- Middle link of a hexapod's leg. It holds the lift servo and the knee servo, each turning against a fork outside it.
- Datum: lift axis at the link's mid-plane. The knee axis is parallel, 67 mm outboard.
- Servos: case 22.8 x 12.2 x 22.7, lying across the link with the long ends facing each other. Fixing ears lie 8.6 beyond each output and 19.2 toward the middle. The ears' front faces are 6 from the mid-plane; the 7.2 mm horn hubs reach out to 18.5.
- Opposite each horn: a pivot bush with an 8 mm shank and a 1.9 mm collar.
- Both forks are 37 wide inside. The inner fork's back is 19.5 inboard of the lift axis.
- Motion: lift 60° up to 80° down, knee folding down to 133°, where the shin strikes the lower edge 36 from the knee with up to 30 N.
- 0.18 N m at either servo.
- Servos must be replaceable. Left and right legs use the same part; 600 a year.

Two servos lie across this link and need support on one side and a bearing on the other. A channel gives both, and its open underside lets the servos in and out. It is 0.8 mm 5052-H32, laser-cut and folded twice.

At 32 mm wide it leaves 2.5 mm to each fork cheek: 1.9 for the bush's collar and 0.6 for end play. The ends are rounded at 16 mm, which clears the inner fork's back by 3.5 mm.

Both cheeks have 8 mm holes on both axes. On one side the horn's hub passes through, on the other the bush is staked, and right legs simply swap them. Each cheek also has four 3.2 mm holes. On the horn's side they take swaged spacers that reach in to the servo ears; on the other they let the swaging anvil through. All are finished in line after folding.

The web covers only the top, from 9 to 65 mm. The lower edges stay straight and plain where the shin strikes them.

The model, in build123d:

```python
"""Thigh."""

from build123d import *

T = 0.8  # sheet thickness
BEND_R = 1.0
FOLD = BEND_R + T
CASE_L = 22.8
CASE_END = 6.1  # output to the nearer end
CASE_MID = CASE_END - CASE_L / 2
EAR_PITCH = 27.8
EAR_X = (CASE_MID + EAR_PITCH / 2, CASE_MID - EAR_PITCH / 2)
PIVOT_HOLE = 8.0  # reamed
FEMUR = 67.0  # lift axis to knee axis
THIGH_W, THIGH_R = 32.0, 16.0
THIGH_WEB = (9.0, 65.0)
THIGH_RELIEFS = (4.0, 0.0)  # slits that shorten the folds at the web's two ends
STANDOFF_D = 3.2
STANDOFF_X = (-EAR_X[0], -EAR_X[1], FEMUR + EAR_X[1], FEMUR + EAR_X[0])


def web_section(span, t, radius=BEND_R):
    """A web with its two folds, seen along them; the outer face lies on y = 0."""
    fold = radius + t
    with BuildSketch() as section:
        RectangleRounded(span, 4 * fold, fold, align=(Align.CENTER, Align.MIN))
        with Locations((0, t)):
            RectangleRounded(span - 2 * t, 4 * fold, radius, align=(Align.CENTER, Align.MIN), mode=Mode.SUBTRACT)
        Rectangle(span, fold, align=(Align.CENTER, Align.MIN), mode=Mode.INTERSECT)
    return section.sketch


def web_flat(span, t):
    """The same web between its folds."""
    with BuildSketch() as section:
        Rectangle(span - 2 * (BEND_R + t), t, align=(Align.CENTER, Align.MIN))
    return section.sketch


def thigh_cheek(under=0.0):
    with BuildSketch() as cheek:
        with Locations((FEMUR / 2, 0)):
            SlotCenterToCenter(FEMUR, 2 * THIGH_R)
        with Locations((0, 0), (FEMUR, 0)):
            Circle((PIVOT_HOLE - under) / 2, mode=Mode.SUBTRACT)  # horn hub on one side, pivot bush on the other
        with Locations(*[(x, 0) for x in STANDOFF_X]):
            Circle((STANDOFF_D - under) / 2, mode=Mode.SUBTRACT)  # standoffs on one side, the swaging anvil's way on the other
    return cheek.sketch


THIGH_TOP = Plane((THIGH_WEB[0], 0, THIGH_R + FOLD), x_dir=(0, -1, 0), z_dir=(1, 0, 0))


def cheek_planes(span, t):
    return Plane.XZ.offset(span / 2 - t), Plane.XZ.offset(-span / 2)


with BuildPart() as thigh:
    with BuildSketch(THIGH_TOP):
        add(web_flat(THIGH_W, T))
    extrude(amount=THIGH_WEB[1] - THIGH_WEB[0])
    with BuildSketch(THIGH_TOP.offset(THIGH_RELIEFS[0])):
        add(web_section(THIGH_W, T))
    extrude(amount=THIGH_WEB[1] - THIGH_WEB[0] - sum(THIGH_RELIEFS))
    with BuildSketch(*cheek_planes(THIGH_W, T)):
        add(thigh_cheek())
    extrude(amount=T)

result = thigh.part
```
